Design the right half of the drone's fuselage; 3,000 a year. Datum: centre plane, y from the nose, z from the ground.

It meets the left half on the centre plane. That half has 6 mm pegs, 5 mm long, at (y, z) = (230, 17), (515, 17), (700, 35) and (930, 176). The nose collar joins at y = 110. The wing's root runs from y = 394 to 688; its underside is flat at z = 190 from y = 467 aft, and curves up 8.6 mm to the leading edge. Hatches close y = 110 to 380 and 700 to 835. An 80 mm wide floor lies at z = 30, carrying a pack 76 mm wide and 62 mm high. Formers 3 mm thick stand at y = 420, 470, 567 and 871, and a brace at 855. The 6 mm firewall's rear face is at y = 994 and pushes forward with 21 N in all. The tail panel enters at 35° above level, near y = 851 to 968. Its 5 mm spar and its servo lead, whose plug needs an 11 mm hole, pass on into the fuselage. A 3 mm nose plate stands at y = 120. A 50 × 90 mm belly plate for the speed controller is glued on from below at y = 790, z = 42.7, rising 13° aft. The hatches' magnets, 3 mm thick, sit 52 mm off the centre plane at y = 135 (8 mm across) and 44 mm off it at y = 816 (6 mm across); their latch bars turn at y = 257 and 735 and hold from below. A skid 22 mm wide and 0.5 mm thick lies under y = 190 to 550, and a 1.5 mm shoe under the tail's fin.

It lands on grass and must be light.

This is a large curved shell that must locate a dozen pieces, so I mould it in bead foam, opening sideways from the centre plane. The wall is 4.25 mm.

The inside does the locating. Pairs of ribs, drafted at 4°, guide the front former, the brace and the tail former home. Five 5 mm ribs under the floor pass its load to the belly. Bosses 16 mm across surround the peg holes, which have 0.1 mm of play for glue. The bosses run on outward to the wall, as the ribs do, and widen by 1° a side. If they ended 9 mm from the centre plane, just past the holes, the shell would be hollow behind them and they'd lock the mould's core by 17 to 19 mm. The left half's bosses need the same run from there out to its wall, which I ask of its designer before that mould is cut.

Ahead of the firewall the wall thickens by 4 mm into a shoulder. This half's share of thrust, 10.5 N, spreads over roughly 160 × 4 mm, about 0.02 MPa, so glue isn't the only thing holding the motor.

Wing and hatches rest on 6 mm ledges. The tail seat's upper wall follows the panel, but its lower wall runs level, because a slanted one would lock in the mould. Glue fills the wedge. The holes for the panel's spar and lead slant too, so they're drilled after moulding. A fin under the tail is moulded on, half in each shell.

The part in FreeCAD (millimetres):

```python
"""Right fuselage half."""

import math
import FreeCAD as App
import Part
from FreeCAD import Vector

PLY = 3
GLUE = 0.1  # bond line
DRAFT = 1  # degrees, in foam pockets
FUSELAGE = [(64, 64, 7, 135, 2, 2), (110, 75, 3, 152, 2.2, 2.8), (170, 80, 2, 164, 2.3, 3.2), (250, 81, 2, 177, 2.3, 3.9), (320, 82, 2, 190, 2.3, 4.5), (390, 82, 2, 198, 2.3, 7),
            (560, 81, 4, 198, 2.3, 5), (690, 77, 18, 193, 2.3, 4.2), (800, 70, 42, 187, 2.4, 3.6), (900, 62, 66, 188, 2.5, 2.6), (980, 51, 82, 191, 2.7, 2.4), (1045, 35, 93, 189, 3, 2.3)]
WALL = 4.25
SEAM_Y = 110
STERN_Y = 1045
LIP_LENGTH = 6
SKID_Y, SKID_WIDTH, SKID_THICK, SKID_CORNER = (190, 550), 22, 0.5, 8
FIN, FIN_THICK = [(830, 75), (985, -5), (1049, -5), (991, 90)], 10  # keeps the propeller 15 off the ground in a flare of 10 degrees
SHOE_THICK = 1.5
HOOD = [(150, 0), (163, 10), (172, 51)]  # height of its edge, so far behind the firewall; below it the motor stands in the open
BELLY_RIBS, BELLY_RIB = (160, 230, 310, 390, 515), 5
PEGS, PEG_D, PEG_LENGTH, PEG_BOSS = [(230, 17), (515, 17), (700, 35), (930, 176)], 6, 5, 16
SADDLE_Y, SADDLE_OPENING, SADDLE_HALF = (385, 700), (417, 655), 50
ROOT_BLEND = [(40, 396, 188, 15, 9.5), (66, 396, 189, 13, 8), (75, 397.5, 190.5, 8.5, 6), (88, 399.5, 191, 5, 3.5)]  # into the wing's leading edge: x, y, z, half length and half height
LEDGE = 6  # under the hatches and the wing
LUG, LUG_HIGH, LUG_DRAFT = (4, 26), 6, 4  # pairs of them locate the formers
HATCHES = {"front": dict(y=(110, 380), seat=(133, 176), half=(44, 44), latch=(257, 14.5, 64, 52), catch=(0.2, 0.3), magnet=(52, 135, 8)),
           "rear": dict(y=(700, 835), seat=(173, 173), half=(20, 36), latch=(735, 9.5, 86, 26), catch=(0.3, 0.4), magnet=(44, 816, 6))}
HATCH_GAP = 0.4
HATCH_BAR = 7
MAGNET_H, MAGNET_PAD = 3, 14  # they hold the end far from the latch, and let go as the hatch is tilted up
TAB_LENGTH = 24
BAR_TIP = 9
CATCH_HALF, CATCH_FLANK, CATCH_LEAD = 15, 2.5, 0.7  # the bar rides over a ridge of foam into its notch
ROOT_CHORD = 294
CLARK_Y = [(0, 3.5, 3.5), (1.25, 5.45, 1.93), (5, 7.9, 0.93), (10, 9.6, 0.42), (15, 10.69, 0.15), (25, 11.63, 0), (40, 11.4, 0), (60, 9.15, 0), (80, 5.22, 0), (100, 0, 0)]  # per cent of the chord
WING_THINNING, TRAILING_EDGE = 0.84, 3
WING_Y, WING_Z = 394, 190
LEAD_WAY = 11
TAIL_START, TAIL_NOSE, TAIL_END = 45, 843, 1012
TAIL_Z, TAIL_ANGLE, TAIL_THICK, TAIL_SWEEP = 124, 35, 0.095, 26
TAIL_ROOT = ((63, 851), (53, 968))  # the seat, at the leading edge and at the hinge
TAIL_SPAR_D = 5
TAIL_SPAR_BACK = 28
TAIL_LEAD_BACK = 62
TAIL_PAD, TAIL_PAD_Y, TAIL_PAD_Z, TAIL_PAD_TOP = 5, (844, 976), 144, 13  # foam behind the seat
FLOOR_Z = 30
FORMER_YS = (420, 567, 871)
BRACE_Y = 855
BRACE_Z = (118, TAIL_PAD_Z - GLUE)
TRAY_Z = 118
NOSE_PLATE_Y, NOSE_PLATE_Z = 120, (92, 128)
FIREWALL = 6
FIREWALL_Y = 994
SHOULDER = (4, 5)
BELLY_PLATE, BELLY_WINDOW, BELLY_FLAT, BELLY_SLOPE = (50, 90), (38, 74), 3, 13
ESC_Y = 790


def tan(degrees):
    return math.tan(math.radians(degrees))


def between(rows, at):
    """The row at that station, on curves that pass through the given rows and never overshoot them."""
    steps = [b[0] - a[0] for a, b in zip(rows, rows[1:])]
    rates = [[(v - u) / h for u, v in zip(a, b)] for a, b, h in zip(rows, rows[1:], steps)]
    slopes = [rates[0], *([2 * p * q / (p + q) if p * q > 0 else 0 for p, q in zip(a, b)] for a, b in zip(rates, rates[1:])), rates[-1]]
    k = sum(r[0] <= at for r in rows[1:-1])
    h, t = steps[k], (at - rows[k][0]) / steps[k]
    return [(1 + 2 * t) * (1 - t) ** 2 * a + t * (1 - t) ** 2 * h * p + t * t * (3 - 2 * t) * b + t * t * (t - 1) * h * q for a, b, p, q in zip(rows[k], rows[k + 1], slopes[k], slopes[k + 1])]


def block(xs, ys, zs):
    low = [min(v) for v in (xs, ys, zs)]
    return Part.makeBox(*(max(v) - min(v) for v in (xs, ys, zs)), Vector(*low))


def polygon(points):
    return Part.makePolygon(points + points[:1])


def side_prism(outline, x0, x1):
    """An outline of (y, z) points drawn along x."""
    return Part.Face(polygon([Vector(x0, y, z) for y, z in outline])).extrude(Vector(x1 - x0, 0, 0))


def tapered_prism(outline, x0, x1, taper):
    """A convex counterclockwise outline of (y, z) points drawn along x, narrowing by taper degrees."""
    points = [Vector(x0, y, z) for y, z in outline]
    inward = [Vector(1, 0, 0).cross(b - a).normalize() for a, b in zip(points, points[1:] + points[:1])]
    by = (x1 - x0) * tan(taper)
    ends = [p + Vector(x1 - x0, 0, 0) + (m + n) * (by / (1 + m.dot(n))) for p, m, n in zip(points, inward[-1:] + inward[:-1], inward)]
    return Part.makeLoft([polygon(points), polygon(ends)], True, True)


def plan_prism(outline, z0, z1):
    return Part.Face(polygon([Vector(x, y, z0) for x, y in outline])).extrude(Vector(0, 0, z1 - z0))


def placed(shape, place):
    return shape.transformed(place.toMatrix())


def grown(limits, by):
    return limits[0] - by, limits[1] + by


def about(centre, size):
    return centre - size / 2, centre + size / 2


def hull_points(y, inset=0.0):
    """The left half of the outline at y, from belly to back, as (x, z)."""
    _, half, belly, back, below, above = between(FUSELAGE, y)
    high, points = (back - belly) / 2, []
    for k in range(17):
        turn = math.pi * (k / 16 - 0.5)
        n, across, up = below if turn < 0 else above, abs(math.cos(turn)), math.sin(turn)
        r = (across ** n + abs(up) ** n) ** (-1 / n)
        normal = Vector(across ** (n - 1) / half, math.copysign(abs(up) ** (n - 1), up) / high, 0).normalize()
        points.append((half * r * across - inset * normal.x, belly + high + high * r * up - inset * normal.y))
    return points


def clamped_spline(points, out, back):
    """A cubic spline through the points, one unit of parameter apart, with those derivatives at its ends."""
    last = len(points) - 1
    factors, slopes = [0.0], [out]
    for k in range(1, last):
        factors.append(1 / (4 - factors[-1]))
        slopes.append(((points[k + 1] - points[k - 1]) * 3 - slopes[-1]) * factors[-1])
    slopes.append(back)
    for k in range(last - 1, 0, -1):
        slopes[k] = slopes[k] - slopes[k + 1] * factors[k]
    poles = [points[0], points[0] + out * (1 / 3)]
    for k in range(1, last):
        bend = (points[k + 1] - points[k]) * 3 - slopes[k] * 2 - slopes[k + 1]
        poles.append(points[k] - bend * (1 / 3))
    poles += [points[-1] - back * (1 / 3), points[-1]]
    curve = Part.BSplineCurve()
    curve.buildFromPolesMultsKnots(poles, [4] + [1] * (last - 1) + [4], [float(k) for k in range(last + 1)], False, 3)
    return curve.toShape()


def hull_section(y, inset=0.0):
    """The left half of the outline at y. The half of a room reaches 1 past the centre plane."""
    points = [Vector(x, y, z) for x, z in hull_points(y, inset)]
    out, back = Vector((points[1] - points[0]).Length, 0, 0), Vector(-(points[-1] - points[-2]).Length, 0, 0)
    for k in (0, -1):
        points[k] = Vector(-1 if inset else 0, y, points[k].z)
    return Part.Wire([clamped_spline(points, out, back), Part.LineSegment(points[-1], points[0]).toShape()])


def hull(y0, y1, inset=0.0):
    count = max(round((y1 - y0) / 28), 3)
    return Part.makeLoft([hull_section(y0 + (y1 - y0) * k / count, inset) for k in range(count + 1)], True, False, False, 8)


def hull_prism(y, inset, y0, y1):
    return Part.Face(hull_section(y, inset)).translated(Vector(0, y0 - y, 0)).extrude(Vector(0, y1 - y0, 0))


def seat_at(which, y):
    (y0, y1), (z0, z1) = HATCHES[which]["y"], HATCHES[which]["seat"]
    return z0 + (z1 - z0) * (y - y0) / (y1 - y0)


def over_seat(which, ys, lift=0.0, xs=(-100, 100)):
    """All that lies over a hatch's seat between two stations."""
    return side_prism([(ys[0], seat_at(which, ys[0]) + lift), (ys[1], seat_at(which, ys[1]) + lift), (ys[1], 230), (ys[0], 230)], *xs)


def opening(which):
    y0, y1 = HATCHES[which]["y"]
    return y0 + HATCH_BAR + (LIP_LENGTH + 1) * (which == "front"), y1 - HATCH_BAR


def seat_slope(which):
    return seat_at(which, 1) - seat_at(which, 0)


def on_seat(which, x, y):
    """On a hatch's seat, with z square to it."""
    return App.Placement(Vector(x, y, seat_at(which, y)), App.Rotation(Vector(1, 0, 0), math.degrees(math.atan(seat_slope(which)))))


def magnet_place(which):
    x, y, _ = HATCHES[which]["magnet"]
    return on_seat(which, x, y)


def latch_place(which):
    """On top of the grip strip."""
    y, high, *_ = HATCHES[which]["latch"]
    return on_seat(which, 0, y) * App.Placement(Vector(0, 0, high + PLY), App.Rotation())


def catch(which):
    """Under the ledge: a ramp and a ridge on each side of the notch in which the latch's bar lies."""
    (squeeze, ridge), foot = HATCHES[which]["catch"], BAR_TIP / 2 + 0.8
    notch, ledge = -TAB_LENGTH - squeeze, -HATCHES[which]["latch"][1] - PLY - LEDGE / 2
    half = [(foot, notch), (foot + CATCH_FLANK, notch - ridge), (foot + CATCH_FLANK + 0.5, notch - ridge), (CATCH_HALF - 0.5, CATCH_LEAD - TAB_LENGTH), (CATCH_HALF, ledge)]
    return placed(side_prism(half + [(-y, z) for y, z in half[::-1]], HATCHES[which]["half"][0], 100), latch_place(which))


def belly_place():
    """On the flat under the speed controller, with z square to it."""
    return App.Placement(Vector(0, ESC_Y, between(FUSELAGE, ESC_Y)[2] + BELLY_FLAT), App.Rotation(Vector(1, 0, 0), BELLY_SLOPE))


def tail_place():
    return App.Placement(Vector(0, 0, TAIL_Z), App.Rotation(Vector(0, 1, 0), -TAIL_ANGLE))


def hull_cuts():
    """What the wing, the hatches, the motor and the belly plate take from the fuselage."""
    under = [(WING_Y + y - HATCH_GAP, WING_Z + max(z - HATCH_GAP, 0)) for y, z in aerofoil()]
    saddle = side_prism([(under[0][0], 230), *under, (WING_Y + ROOT_CHORD + HATCH_GAP, WING_Z), (WING_Y + ROOT_CHORD + HATCH_GAP, 230)], -10, 100)
    stern = side_prism([(FIREWALL_Y, 0), *((FIREWALL_Y + back, z) for z, back in HOOD), (STERN_Y + 5, HOOD[-1][0]), (STERN_Y + 5, 0)], -10, 100)
    flat = placed(block((-10, 100), about(0, BELLY_PLATE[1] + 2 * GLUE), (-20, 0)), belly_place())
    return [saddle, over_seat("front", (SEAM_Y - 1, HATCHES["front"]["y"][1])), over_seat("rear", HATCHES["rear"]["y"]), stern, flat]


def fin():
    return tapered_prism(FIN, 0, FIN_THICK / 2, 25).cut(block((-1, FIN_THICK), (800, 1100), (-10, SHOE_THICK)))


def root_blend():
    sections = []
    for x, y, z, long, high in ROOT_BLEND:
        centre = Vector(x, y, z)
        ellipse = Part.Ellipse(centre + Vector(0, long, 0), centre + Vector(0, 0, high), centre)
        sections.append(Part.Wire([ellipse.toShape()]))
    return Part.makeLoft(sections, True, True)


def fuselage_outside():
    keel = block((0, SKID_WIDTH / 2), SKID_Y, (SKID_THICK, SKID_THICK + WALL + 1))  # over the skid
    corners = [e for e in keel.Edges if e.BoundBox.XMin > SKID_WIDTH / 2 - 0.1 and e.BoundBox.ZLength > 1]
    keel = keel.makeFillet(SKID_CORNER, corners)
    outside = hull(SEAM_Y, STERN_Y).fuse(root_blend()).fuse(keel)
    return outside.cut(hull_cuts()).fuse(fin())


def lugs(y, z):
    """Two ribs on the hull's side, between which the former at y is pushed home."""
    mouth = PLY + 2 * (GLUE + LUG_HIGH * tan(LUG_DRAFT))
    x = between(FUSELAGE, y)[1] - WALL - LUG_HIGH
    ribs = []
    for centre in about(y + PLY / 2, mouth + LUG[0]):
        (y0, y1), (z0, z1) = about(centre, LUG[0]), about(z, LUG[1])
        ribs.append(tapered_prism([(y0, z0), (y1, z0), (y1, z1), (y0, z1)], x, x + LUG_HIGH + WALL, -LUG_DRAFT))
    return ribs


def peg_boss(y, z):
    """A boss for a peg, out to the wall so that the mould's core comes free."""
    way, sections = math.copysign(1, z - 100), []
    for x, growth in ((-5, 0), (95, 100 * tan(DRAFT))):
        radius, half = PEG_BOSS / 2 + growth, PEG_BOSS / 2 - 1 + growth
        waist, end = z + way * math.sqrt(radius ** 2 - half ** 2), z + way * (25 + growth)
        a, b = Vector(x, y + half, waist), Vector(x, y - half, waist)
        arc = Part.Arc(a, Vector(x, y, z - way * radius), b).toShape()
        sides = Part.makePolygon([b, Vector(x, y - half, end), Vector(x, y + half, end), a])
        sections.append(Part.Wire([arc, *sides.Edges]))
    return Part.makeLoft(sections, True, True)


def tail_pad():
    """The foam behind the left tail panel's seat."""
    front, rear = (tail_root_point(y - TAIL_ROOT[0][1]) for y in TAIL_PAD_Y)
    pad = plan_prism([(front.x - TAIL_PAD, front.y), (rear.x - TAIL_PAD, rear.y), (120, rear.y), (120, front.y)], -60, TAIL_PAD_TOP)
    return placed(pad, tail_place()).common(block((0, 100), grown(TAIL_PAD_Y, 1), (TAIL_PAD_Z, 230)))


def fuselage_room():
    wide, wall = (-5, 100), FIREWALL_Y - FIREWALL
    room = hull(SEAM_Y, wall - SHOULDER[1], WALL)
    room = room.fuse(hull_prism(FIREWALL_Y, WALL + SHOULDER[0], wall - SHOULDER[1] - 1, wall + 1))  # leaves a shoulder that takes the thrust
    room = room.fuse(hull_prism(FIREWALL_Y, WALL, wall, FIREWALL_Y))
    room = room.fuse(hull(FIREWALL_Y, STERN_Y, WALL))
    room = room.cut([block(wide, SADDLE_Y, (WING_Z - LEDGE, 230)),
                     over_seat("front", (SEAM_Y + LIP_LENGTH + 1, SADDLE_Y[0] + 1), -LEDGE, wide),
                     over_seat("rear", grown(HATCHES["rear"]["y"], LEDGE), -LEDGE, wide)])
    room = room.fuse(block((-1, SADDLE_HALF), SADDLE_OPENING, (WING_Z - LEDGE - 1, 200)))
    for which, hatch in HATCHES.items():
        (y0, y1), pocket = opening(which), hatch["magnet"][2] + 2 * GLUE
        for y, half in zip((y0, hatch["latch"][0] + CATCH_HALF + 1), hatch["half"]):
            room = room.fuse(over_seat(which, (y, y1), -LEDGE - 1, (-1, half)))
        pad = block((hatch["half"][1] - hatch["magnet"][0], 40), about(0, MAGNET_PAD), (-MAGNET_H - WALL, -MAGNET_H))  # keeps the wall under the magnet
        room = room.cut([catch(which), placed(pad, magnet_place(which))])
        room = room.fuse(placed(block((-20, pocket / 2), about(0, pocket), (-MAGNET_H, 1)), magnet_place(which)))
    room = room.cut([block((-5, 95), about(y, BELLY_RIB), (-5, FLOOR_Z)) for y in BELLY_RIBS])  # ribs under the floor
    room = room.cut([peg_boss(y, z) for y, z in PEGS])
    room = room.cut(block((56, 100), (NOSE_PLATE_Y + PLY, NOSE_PLATE_Y + PLY + WALL), (NOSE_PLATE_Z[0], 140)))
    room = room.cut([*lugs(FORMER_YS[0], TRAY_Z - LUG[1] / 2), *lugs(BRACE_Y, BRACE_Z[0] + LUG[1] / 2 - 3), *lugs(FORMER_YS[2], TAIL_Z), tail_pad()])
    room = room.cut(placed(block(wide, about(0, BELLY_PLATE[1] + 2 * WALL), (-10, WALL)), belly_place()))
    room = room.fuse(placed(block((-1, BELLY_WINDOW[0] / 2), about(0, BELLY_WINDOW[1]), (-1, WALL + 1)), belly_place()))
    return room.cut(hull_cuts())


def tail_way():
    """Along the leading edge: the way in which a tail panel goes into its seat."""
    return Vector(1, tan(TAIL_SWEEP), 0).normalize()


def tail_root_point(back):
    """On the seat, so far behind the leading edge."""
    (s0, y0), (s1, y1) = TAIL_ROOT
    return Vector(s0 + (s1 - s0) * back / (y1 - y0), y0 + back, 0)


def tail_seat():
    """The left tail panel's seat. Its upper wall follows the panel; its lower wall runs level, the way the mould opens, and glue fills the wedge."""
    front, rear = tail_root_point(-3), tail_root_point(TAIL_ROOT[1][1] - TAIL_ROOT[0][1] + 4)
    seat = Part.Face(tail_section()).translated(Vector(0, -2 * GLUE, 0)).extrude(tail_way() * 200)
    seat = seat.common(plan_prism([(front.x, front.y), (rear.x, rear.y), (100, rear.y), (100, front.y)], -20, 20))
    bottom = min(seat.Faces, key=lambda f: f.CenterOfMass.x)
    level = Vector(1, 0, -tan(TAIL_ANGLE)).normalize()
    seat = seat.fuse(bottom.translated(Vector(0, 0, -GLUE)).extrude(level * 30))
    return placed(seat, tail_place())


def tail_holes():
    """For the left panel's spar and lead: where each starts, outside the seat, its diameter and its depth."""
    out = tail_way() * 10
    return [(tail_root_point(TAIL_SPAR_BACK) + out, TAIL_SPAR_D + 2 * GLUE, 30), (tail_root_point(TAIL_LEAD_BACK) + out - Vector(0, 0, 2.5), LEAD_WAY, 30)]


def pegs(play=0.0):
    return [Part.makeCone(PEG_D / 2 + play, PEG_D / 2 - 0.3 + play, PEG_LENGTH + 5 * play, Vector(0, y, z), Vector(-1, 0, 0)) for y, z in PEGS]


def fuselage_half():
    half = fuselage_outside().cut(fuselage_room()).cut(tail_seat())
    return half.cut([placed(Part.makeCylinder(d / 2, deep, at, tail_way() * -1), tail_place()) for at, d, deep in tail_holes()])


def aerofoil():
    """The curved part of the wing root's lower side, from the leading edge aft, as (y, z)."""
    unit = ROOT_CHORD / 100
    return [(unit * t, unit * bottom * WING_THINNING) for t, _, bottom in CLARK_Y if t <= 25]


def tail_section():
    """A symmetric four-digit NACA section with a blunt trailing edge."""
    chord, roots = TAIL_END - TAIL_NOSE, [k / 7 for k in range(-7, 8)]
    half = lambda t: 5 * TAIL_THICK * chord * (0.2969 * math.sqrt(t) - 0.126 * t - 0.3516 * t ** 2 + 0.2843 * t ** 3 - 0.1036 * t ** 4) + TRAILING_EDGE / 2 * t ** 0.7
    points = [Vector(TAIL_START, TAIL_NOSE + chord * r * r, math.copysign(half(r * r), r)) for r in roots]
    curve = Part.BSplineCurve()
    curve.interpolate(Points=points, Parameters=roots)
    return Part.Wire([curve.toShape(), Part.LineSegment(points[-1], points[0]).toShape()])


part = fuselage_half().mirror(Vector(0, 0, 0), Vector(1, 0, 0))
part = part.cut(pegs(GLUE))

result = part.removeSplitter()
Part.show(result)
```
